All lines into a palletizing robot enter through a 260 x 104 mm opening at its rear, which this piece closes. From the opening's centre, seen from outside (x right, y up, mm), the base has M6 threads at (±142, ±62) and (0, ±62). Two heavy-duty sockets with 84 x 34 inserts sit at (±64, -26), each on four M4 screws 103 x 32 apart. Two M16 air unions pass at (-78, 32) and (-44, 32), and an M8 earth screw at (-110, 32). A battery board on four pressed-in standoffs, 86 x 24 apart, is centred at (74, 28); its cover is held by M6 screws at (-6, 28) and (138, 28). The battery's cable passes a grommet for a 9 mm hole at (15, 28). Fitters pull plugs here, in dust and splashes.

It is a flat piece full of openings, so it is laser-cut from S235 sheet and zinc-plated; 400 a year justify no press tool. The outline, 304 x 144 mm, reaches 20 mm or more past the opening on every side, which gives a seal room round the screws.

The thickness comes from the threads. Sockets and battery cover are screwed on from outside, and with tapped holes no nuts are needed behind the plate. At 6 mm, an M6 screw has one diameter of thread.

The socket windows are 86 x 36 mm, 1 mm clear of the inserts all round. The unions get 16.5 mm holes and the earth screw 9 mm. The standoffs press into 4.2 mm holes, which are drilled to size because a laser cut is too rough for a press fit.

The part in CadQuery (millimetres):

```python
"""Connector plate."""

import cadquery as cq


def grid(dx, dy):
    return tuple((i * dx / 2, j * dy / 2) for i, j in ((1, 1), (-1, 1), (-1, -1), (1, -1)))


def shifted(spots, *origins):
    return tuple((x + dx, y + dy) for x, y in origins for dx, dy in spots)


PANEL = (304, 144, 6)
PANEL_SCREWS, PANEL_SCREW_HOLE = grid(284, 124) + ((0, 62), (0, -62)), 6.6
SOCKET_SPOTS, SOCKET_CUTOUT, SOCKET_HOLES = ((-64, -26), (64, -26)), (86, 36), grid(103, 32)  # size 16 B bulkhead housings
UNION_SPOTS = ((-78, 32), (-44, 32))
EARTH_SPOT = (-110, 32)
BOARD_SPOT = (74, 28)
BOARD_HOLES = grid(86, 24)
STANDOFF_HOLE = 4.2
BATTERY_SPOT = (66, 28)
BATTERY_SCREWS, BATTERY_SCREW_SIZE = ((-72, 0), (72, 0)), 6
GROMMET_HOLE, GROMMET_SPOT = 9, (15, 28)
OUTLET_D = 16

windows = (
    cq.Workplane("XY")
    .pushPoints(SOCKET_SPOTS)
    .rect(*SOCKET_CUTOUT)
    .extrude(PANEL[2])
    .edges("|Z")
    .fillet(3)
)

result = (
    cq.Workplane("XY")
    .box(*PANEL, centered=(True, True, False))
    .edges("|Z")
    .fillet(6)
    .cut(windows)
    .faces(">Z")
    .workplane(origin=(0, 0, 0))
    .pushPoints(PANEL_SCREWS)
    .hole(PANEL_SCREW_HOLE)
    .pushPoints(shifted(SOCKET_HOLES, *SOCKET_SPOTS))
    .hole(4)
    .pushPoints(UNION_SPOTS)
    .hole(OUTLET_D + 0.5)
    .pushPoints([EARTH_SPOT])
    .hole(9)
    .pushPoints(shifted(BOARD_HOLES, BOARD_SPOT))
    .hole(STANDOFF_HOLE)
    .pushPoints(shifted(BATTERY_SCREWS, BATTERY_SPOT))
    .hole(BATTERY_SCREW_SIZE)
    .pushPoints([GROMMET_SPOT])
    .hole(GROMMET_HOLE)
)
```
